- Locks the rotatable bezel of a dial gauge to its case, when a knurled screw is tightened by finger.
- Datum: the screw's axis, which points to the centre of the round case. "Up" is toward the bezel.
- Case: 56 mm diameter, with an M3 thread for the screw. A blind hole, 2.5 mm in diameter and 1.6 mm deep, lies 3.5 mm below the screw.
- Bezel: 59.5 mm diameter, knurled aluminium. Its lower edge is 3.7 mm above the screw and chamfered; the full diameter starts at 4.6 mm.
- Screw: M3, with a flat clamping face 8.9 mm across.
- The part must not turn with the screw, and must release the bezel within one turn (0.5 mm).
- Touched daily, 10 to 40 °C, dusty workshops.
- 3,000 pieces a year.

The bezel stands 1.75 mm proud of the case, so a flat strip under the screw would tilt. I bend the lower end into a heel that stands 1.78 mm off the strip's inner face. The heel rests on the case, the upper end stands upright against the bezel, and the screw pulls between them. By leverage, about 3.5 / (3.5 + 5.1), or two fifths, of its pull reaches the bezel.

The strip is 6 mm wide and 1 mm thick, and reaches 5.6 mm above the screw, which gives 1 mm of contact on the bezel's full diameter. The screw's face ends only 0.15 mm short of that contact, so the strip hardly bends.

A tongue, 1.5 mm wide, reaches 1.2 mm from the heel into the blind hole and stops the tab from turning. The screw hole is 3.4 mm. Mild steel is laser cut, bent, and nickel plated against rust from fingers. The upper corners are rounded to 2 mm.

The model, in CadQuery:

```python
"""Clamp tab, lying flat: "up", toward the bezel, is -X. The screw's axis is Z, which points into the case from the face under the screw's head."""

from math import sqrt
import cadquery as cq

CASE_D = 56
BEZEL_D = 59.5
TONGUE_W, TONGUE_L, TONGUE_HOLE = 1.5, 1.2, 2.5  # keeps the tab from turning
TAB_T, TAB_W, TAB_UP, TAB_DOWN, TAB_BEND_R, TAB_HOLE, TAB_CORNER = 1, 6, 5.6, 4, 0.7, 3.4, 2
HEEL_L, HEEL_X = (BEZEL_D - CASE_D + TAB_T) / 2, TAB_DOWN - TAB_T / 2
HEEL_GAP = CASE_D / 2 - sqrt(CASE_D**2 - TONGUE_HOLE**2) / 2

heel_top = TAB_T / 2 + HEEL_L + HEEL_GAP
bend_x, bend_z = TAB_DOWN - TAB_T - TAB_BEND_R, TAB_T + TAB_BEND_R  # centre of the bend

tab = (
    cq.Workplane("XZ")
    .moveTo(-TAB_UP, 0)
    .lineTo(bend_x, 0)
    .tangentArcPoint((TAB_DOWN, bend_z), relative=False)
    .lineTo(TAB_DOWN, heel_top)
    .lineTo(TAB_DOWN - TAB_T, heel_top)
    .lineTo(TAB_DOWN - TAB_T, bend_z)
    .tangentArcPoint((bend_x, TAB_T), relative=False)
    .lineTo(-TAB_UP, TAB_T)
    .close()
    .extrude(TAB_W / 2, both=True)
    .edges("|Z")
    .edges("<X")
    .fillet(TAB_CORNER)
)

tongue = (
    cq.Workplane("XY", origin=(HEEL_X, 0, TAB_T / 2 + HEEL_L))
    .box(TAB_T, TONGUE_W, TONGUE_L, centered=(True, True, False))
)

result = (
    tab.union(tongue)
    .faces("<Z")
    .workplane(origin=(0, 0, 0))
    .hole(TAB_HOLE)
)
```
